Tire studs slide by gravity from a soft hose of 11 mm bore into the nose of a hand-held gun. This part connects the two. The studs have a 9 mm flange, which leads, a 5 mm body and a length of 11 mm.

Measure along its axis from the lower end. That end sits in a flat-bottomed notch, 14.1 mm wide, in the hardened nose and keeps the nose from turning. There the studs pass into a 9.6 mm channel with a 10.2 mm lead-in. A cast boss surrounds the part with a 14 mm bore as far as 52 mm, and an M5 set screw presses on it at 37.5 mm. Beyond the boss the hose must push on by hand and stay on.

The axis leans 25 degrees from the gun's, and up to 45 degrees from vertical in use. The outer end may reach at most 120 mm from the lower one. Oil, damp and rubber dust; 1,000 a year.

Damp studs and a hose that is pulled off and on suggest stainless steel. I turn it from drawn 304 tube and ream the inside.

The outside is 13.95 mm, a sliding fit in the boss and the notch. The length is 103.5 mm, so about half stands out for the hose. The last 40 mm taper from 13.95 to 11.6 mm: a soft 11 mm hose stretches over the tip by hand and grips harder the further it is pushed.

Inside, the last 6 mm open in a cone from 9.3 to 11.2 mm, the 29.5 mm below it are 9.3 mm wide and the lower 68 mm are 9.5 mm. The narrow part lies above the wider bore on purpose. A stud with a burr or an oversize flange stops in the cone, where about 5 mm of its 11 mm length still stand out to be gripped, and whatever passes runs free down to the 9.6 mm channel. Below the cone each step widens, so no ledge faces the flange there.

The hose sets the size of the mouth. In the leaning hose a 9 mm flange lies on the wall, 1 mm off the axis. A 10.5 mm tip with a 0.15 mm lead-in would take in only 0.3 mm, and the flange would catch on its rim, 0.45 mm wide. The 11.2 mm mouth takes in 1.1 mm. The wall thins from 1.3 mm at the cone's foot to 0.2 mm at the end. That still leaves a rim of 0.2 mm, and the hose widens to 11.6 mm just there; trials with the hose must show whether a flange catches on it.

The model, in CadQuery:

```python
"""Feed tube."""

import cadquery as cq

EDGE = 0.5
TUBE_D = 13.95
TUBE_L = 103.5
TAPER_L = 40
TUBE_TIP = 11.6  # a soft 11 mm hose stretches over it
TUBE_BORE, TUBE_BORE_L, TUBE_ENTRY = 9.5, 68, 9.3  # a stud that passes the entry runs free in the reamed bore
TUBE_MOUTH, TUBE_MOUTH_L = 11.2, 6  # a cone that takes in a flange lying on the hose's wall

body = (
    cq.Workplane("XY")
    .polyline([(0, 0), (0, TUBE_D / 2), (TUBE_L - TAPER_L, TUBE_D / 2), (TUBE_L, TUBE_TIP / 2), (TUBE_L, 0)])
    .close()
    .revolve(360, (0, 0, 0), (1, 0, 0))
)
bore = cq.Workplane("YZ").circle(TUBE_BORE / 2).extrude(TUBE_BORE_L)
entry = (
    cq.Workplane("XY")
    .polyline([(0, 0), (0, TUBE_ENTRY / 2), (TUBE_L - TUBE_MOUTH_L, TUBE_ENTRY / 2), (TUBE_L, TUBE_MOUTH / 2), (TUBE_L, 0)])
    .close()
    .revolve(360, (0, 0, 0), (1, 0, 0))
)

result = (
    body.cut(bore)
    .cut(entry)
    .faces("<X")
    .edges(cq.selectors.RadiusNthSelector(-1))
    .chamfer(EDGE)
)
```
